The right lower corner of a spaceplane's tail needs one heat shield a year, for 1,100 °C, between the belly panel ending at 4,198 mm along the belly and a hinged flap. With x from the centreline, y toward the belly and z aft from the nose, the corner's outer surface ends at z 4,500, and the flap turns about y 602, z 4,530 and sweeps 62 ahead of that line. Supports end 13 under the surface: on the belly at x 20 and 360 (4,250 and 4,358 along it) and x 500 (4,300), one on the chine at 4,300, and three facing aft at (360, 480), (520, 500) and (700, 420), all taking M5 countersunk screws under plugs 14 across and 6 deep; flap brackets pass at x 250 and 595, a rocking 45 push rod at x 450, y 418, and a ring stands round the axis, 540 in radius at its foot at z 4,410 and under 490 beside the shield. The left shield meets this one at x 0, and white insulation takes over above y 356 on the base as far as x 773, above a line from there to (906, 380) at its outer corner, and above a line from y 361 to 380 on the flank, each across a gap of 4.

Two faces meet here, belly and base, and a joint between them would lie in the hottest flow. I make the corner one silicon carbide shell, slip-cast, fired, then ground and drilled.

- The skin is 5 thick. The inner forms taper along one pull, 45° between belly and aft, so both faces leave the mould together.
- A cove at z 4,460 lets the flap's nose turn with about 8 to spare.
- Three ribs at x 380, 540 and 720 run round the corner, 26 deep from the surface and about 3 to 9 thick. Each stands 20 beside a row of supports, clear of the screws.
- Bosses meet the nine supports. The one on the chine trails off along the pull, as a plain cone there would lock in the mould. The other eight are cones that widen from radius 11 to 31 over a height of 16. They flare 51.3°, and the pull lies 49.2° off the axes of the five on the belly, which leaves 2° of taper. A wide end of 29 would flare only 48.4° and lock those five, with an undercut of about 0.3. The insulation behind lies close round the cones: I ask its designer for eight recesses of radius 21 at the skin, 1 more than a wide end of 29 needs.
- Two windows of 66 × 120 pass the brackets, and an 84-wide notch the push rod. The edge is cut back round the ring.

The openings weaken a brittle part, so it needs a proof load.

CAD program (FreeCAD, mm):

```python
"""Right hinge shield."""

import math
import FreeCAD as App
import Part
from FreeCAD import Vector

CLEAR = {3: 3.4, 4: 4.5, 5: 5.5, 6: 6.6, 8: 9, 10: 11, 12: 13.5}
CAP_Z, BAY_Z1, TAIL_Z = 414, 3200, 4500
BELLY_Y, BELLY_SLOPE, FLANK, SIDE = 380, 4.2, 35, 118
HULL_ROWS = (  # z, shoulder x, y and radius, chine radius, top y
    (BAY_Z1, 600, -220, 340, 330, -830),
    (TAIL_Z, 690, -130, 430, 350, -860))
SHINGLE_T = 5
RIB_DEPTH = 26
HULL_DEPTH = 90
BLACK_RISE = 130
BLACK_LEAN = 100
SEAM = 4
AFT_WALL_Z = TAIL_Z - HULL_DEPTH
SHIELD_T = 4200
STANDOFF_H = 77
SCREW_WELL_D, SCREW_WELL_DEPTH, SCREW_SEAT_D = 14, 6, 12  # the shingles' screws lie under cemented plugs
BASE_RING_R = 540
FLAP_HINGE_XS = (250, 595)
HORN_X = 450
SHIELD_RIB_XS = (20, 360, 520, 700)
SHIELD_RIB_OFFSET = 20
COVE_Z = 4460
X, Y, Z = Vector(1, 0, 0), Vector(0, 1, 0), Vector(0, 0, 1)


def sin(degrees):
    return math.sin(math.radians(degrees))


def cos(degrees):
    return math.cos(math.radians(degrees))


def frame(origin, z, x):
    return App.Placement(origin, App.Rotation(x, z.cross(x), z, "ZXY"))


def raised(place, height):
    """That place, moved along its own Z."""
    return place * App.Placement(Vector(0, 0, height), App.Rotation())


def put(shape, place):
    return shape.transformed(place.toMatrix())


def outline(corners):
    """A wire through corners (u, v), or (u, v, radius) where one is rounded."""
    runs = []
    for before, corner, after in zip([corners[-1], *corners], corners, [*corners[1:], corners[0]]):
        at = Vector(corner[0], corner[1], 0)
        if len(corner) < 3:
            runs.append([at])
            continue
        back = (Vector(before[0], before[1], 0) - at).normalize()
        ahead = (Vector(after[0], after[1], 0) - at).normalize()
        half = math.acos(back.dot(ahead)) / 2
        reach, sag = corner[2] / math.tan(half), corner[2] / math.sin(half) - corner[2]
        runs.append([at + back * reach, at + (back + ahead).normalize() * sag, at + ahead * reach])
    edges = []
    for run, following in zip(runs, [*runs[1:], runs[0]]):
        if len(run) == 3:
            edges.append(Part.Arc(*run).toShape())
        if (following[0] - run[-1]).Length > 1e-6:
            edges.append(Part.LineSegment(run[-1], following[0]).toShape())
    return Part.Wire(edges)


FAR = 1500
ALONG = Vector(0, sin(BELLY_SLOPE), cos(BELLY_SLOPE))
BELLY = frame(Vector(0, BELLY_Y - CAP_Z * ALONG.y / ALONG.z, 0), ALONG, X)  # Y points out of the belly, Z aft along it
STATIONS = (BAY_Z1, TAIL_Z + 120)


def normal(angle):
    return Vector(sin(angle), -cos(angle), 0)


def discs(z):
    """Centre and radius of the crown, the shoulder and the chine at that station."""
    a, b = HULL_ROWS
    _, x, y, shoulder, chine, top = (u + (v - u) * (z - a[0]) / (b[0] - a[0]) for u, v in zip(a, b))
    centre, chine_y = Vector(x, y, z), BELLY_Y + (z - CAP_Z) * ALONG.y / ALONG.z - chine
    crown = (centre.dot(normal(FLANK)) + shoulder + top * cos(FLANK)) / (1 - cos(FLANK))
    chine_x = (centre.dot(normal(SIDE)) + shoulder - chine + chine_y * cos(SIDE)) / sin(SIDE)
    return (Vector(0, top + crown, z), crown), (centre, shoulder), (Vector(chine_x, chine_y, z), chine)


def skin_point(angle, z, depth=0, along=0):
    """Where the surface faces that way, moved on toward the belly along its tangent. A flat counts from its crown, or from its chine."""
    centre, radius = discs(z)[(angle > FLANK) + (angle >= SIDE)]
    return centre + normal(angle) * (radius - depth) + normal(angle + 90) * along


def section(z, depth):
    crown, shoulder, chine = discs(z)
    arcs = [[centre + normal(angle) * (radius - depth) for angle in (first, (first + last) / 2, last)]
            for (centre, radius), first, last in ((crown, -FLANK, FLANK), (shoulder, FLANK, SIDE), (chine, SIDE, 180))]
    arcs += [[Vector(-p.x, p.y, z) for p in arc[::-1]] for arc in arcs[:0:-1]]
    edges = []
    for arc, following in zip(arcs, [*arcs[1:], arcs[0]]):
        edges.append(Part.Arc(*arc).toShape())
        edges.append(Part.LineSegment(arc[2], following[0]).toShape())
    return edges


def ruled(near, far):
    """Joins like sections by straight lines. Between two straight edges, which are parallel, lies a plane."""
    def strip(a, b):
        if not isinstance(a.Curve, Part.Line):
            return Part.makeRuledSurface(a, b)
        a0, a1 = (v.Point for v in a.Vertexes)
        b0, b1 = (v.Point for v in b.Vertexes)
        return Part.Face(Part.makePolygon([a0, a1, b1, b0, a0]))
    sides = [strip(a, b) for a, b in zip(near, far)]
    shell = Part.makeShell([Part.Face(Part.Wire(near)), *sides, Part.Face(Part.Wire(far))])
    shell.sewShape()
    return Part.Solid(shell)


def hull(depth):
    """All that lies deeper than that under the outer surface."""
    return ruled(*(section(z, depth) for z in STATIONS))


def belly_zone(shift=0):
    """What lies below the line where black meets white, or that far beyond it."""
    def edges(z):
        edge = skin_point(SIDE, z, 0, -BLACK_RISE) + Y * shift
        outer, inner = edge + normal(BLACK_LEAN) * 300, edge - normal(BLACK_LEAN) * 135
        half = [inner, outer, Vector(outer.x, FAR, z)]
        points = half + [Vector(-p.x, p.y, z) for p in reversed(half)]
        return [Part.LineSegment(a, b).toShape() for a, b in zip(points, [*points[1:], points[0]])]
    return ruled(*(edges(z) for z in STATIONS))


def belly_slab(t0, t1, x0=-FAR, x1=FAR):
    """Between two cuts square to the belly."""
    return put(Part.makeBox(x1 - x0, 2 * FAR + 200, t1 - t0, Vector(x0, -2 * FAR, t0)), BELLY)


def screw_well():
    """A well as a 118 degree drill leaves it, with a countersunk hole in its floor."""
    r, seat, hole = SCREW_WELL_D / 2, SCREW_SEAT_D / 2, CLEAR[5] / 2
    tip = r * math.tan(math.radians(31))
    well = Part.makeCylinder(r, SCREW_WELL_DEPTH + 1, Vector(0, 0, -SCREW_WELL_DEPTH))
    return well.multiFuse([
        Part.makeCone(0, r, tip, Vector(0, 0, -SCREW_WELL_DEPTH - tip)),
        Part.makeCone(hole, seat, seat - hole, Vector(0, 0, hole - seat - SCREW_WELL_DEPTH)),
        Part.makeCylinder(hole, 16 - SCREW_WELL_DEPTH, Vector(0, 0, -16)),
    ]).removeSplitter()


def seat_at(angle, t, x=None):
    """A standoff's foot on the hull, t along the belly; Z of this place points outward."""
    def foot(z):
        at = skin_point(angle, z, HULL_DEPTH)
        return at if x is None else Vector(x, at.y, z)
    z = t
    for _ in range(4):
        z += t - (foot(z) - BELLY.Base).dot(ALONG)
    out = normal(angle + 90).cross(foot(z + 1) - foot(z)).normalize()
    return frame(foot(z), out, out.cross(normal(angle + 90)))


def slant(seat):
    """How much thinner a layer is square to the surface than across the section."""
    return math.sqrt(1 - seat.Rotation.multVec(Z).z ** 2)


def outer_spots(seats):
    return [raised(seat, HULL_DEPTH * slant(seat)) for seat in seats]


SHIELD_SEATS = [seat_at(180, t, x=x) for x in SHIELD_RIB_XS[:2] for t in (4250, 4358)] + [seat_at(180, 4300, x=SHIELD_RIB_XS[2] - 20), seat_at(122, 4300)]
SHIELD_AFT_SEATS = [frame(Vector(x, y, AFT_WALL_Z), Z, X) for x, y in zip(SHIELD_RIB_XS[1:], (480, 500, 420))]


def pads(seats):
    """Bosses inside the shield, which the standoffs bear on. Their flare leaves 2 degrees of taper on the belly, where the pull lies 49.2 off their axes."""
    return [put(Part.makeCone(11, 31, 16, Vector(0, 0, STANDOFF_H)), seat) for seat in seats]


SHIELD_PULL = (Y + Z).normalize()


def shield_form(depth):
    """The tail's lower corner, with the cove that the flap's nose turns in."""
    shift = depth * math.tan(math.radians(22.5))
    profile = outline([
        (-FAR, TAIL_Z - depth),
        (535 - shift, TAIL_Z - depth, 35 if depth else 36),
        (575 - shift, COVE_Z - depth, 35 + depth),
        (FAR, COVE_Z - depth),
        (FAR, SHIELD_T - 200),
        (-FAR, SHIELD_T - 200)])
    corner = put(Part.Face(profile).extrude(Z * FAR), frame(Vector(-50, 0, 0), X, Y))
    return hull(depth).common(corner)


def shield_openings():
    """Two windows for the flap's supports, a notch for its push rod, and the sweep of the base ring."""
    def window(x, y, z, width, height):
        place = frame(Vector(x, y, z), SHIELD_PULL, X)
        plans = []
        for w in (-130, 60):
            u, v = width / 2 + w / 50, height / 2 + w / 50
            plans.append(put(outline([(u, -v, 18), (u, v, 18), (-u, v, 18), (-u, -v, 18)]), raised(place, w)))
        return Part.makeLoft(plans, True, True)
    return [*(window(x, 568, 4478, 66, 120) for x in FLAP_HINGE_XS),
            window(HORN_X, 385, TAIL_Z, 84, 130),
            Part.makeCylinder(BASE_RING_R, TAIL_Z + 10 - (AFT_WALL_Z - 1), Vector(0, 0, AFT_WALL_Z - 1))]


def chine_pad(seat):
    """A boss that trails off along the mould's pull."""
    pull = seat.Rotation.inverted().multVec(SHIELD_PULL)
    top, trail = Vector(0, 0, STANDOFF_H), Vector(pull.x, pull.y, 0).normalize() * 24
    circles = [Part.Wire(Part.makeCircle(11, top)), Part.Wire(Part.makeCircle(53, top + trail + Z * 16))]
    return Part.makeLoft([put(circle, seat) for circle in circles], True, True)


def shield_hollow():
    """All that lies behind a shield's skin, ribs and bosses."""
    across = raised(frame(Vector(0, 600, AFT_WALL_Z), X.cross(SHIELD_PULL), X), -400)
    core = shield_form(RIB_DEPTH)
    ribs = []
    for x in (x + SHIELD_RIB_OFFSET for x in SHIELD_RIB_XS[1:]):
        blade = Part.Face(outline([(x - 1, -250), (x + 1, -250), (x + 5, 120), (x - 5, 120)])).extrude(Z * 800)
        ribs.append(put(blade, across).cut(core))
    return shield_form(SHINGLE_T).cut([*ribs, *pads(SHIELD_SEATS[:-1] + SHIELD_AFT_SEATS), chine_pad(SHIELD_SEATS[-1])])


SHIELD_SINKS = outer_spots(SHIELD_SEATS) + [raised(seat, HULL_DEPTH) for seat in SHIELD_AFT_SEATS]


def make_hinge_shield():
    region = belly_slab(SHIELD_T + SEAM / 2, 2 * TAIL_Z, SEAM / 2).common(belly_zone(SEAM / 2))
    shield = shield_form(0).common(region)
    shield = shield.cut([shield_hollow(), *shield_openings()])
    well = screw_well()
    return shield.cut([put(well, spot) for spot in SHIELD_SINKS]).removeSplitter()


result = make_hinge_shield()
Part.show(result)
```
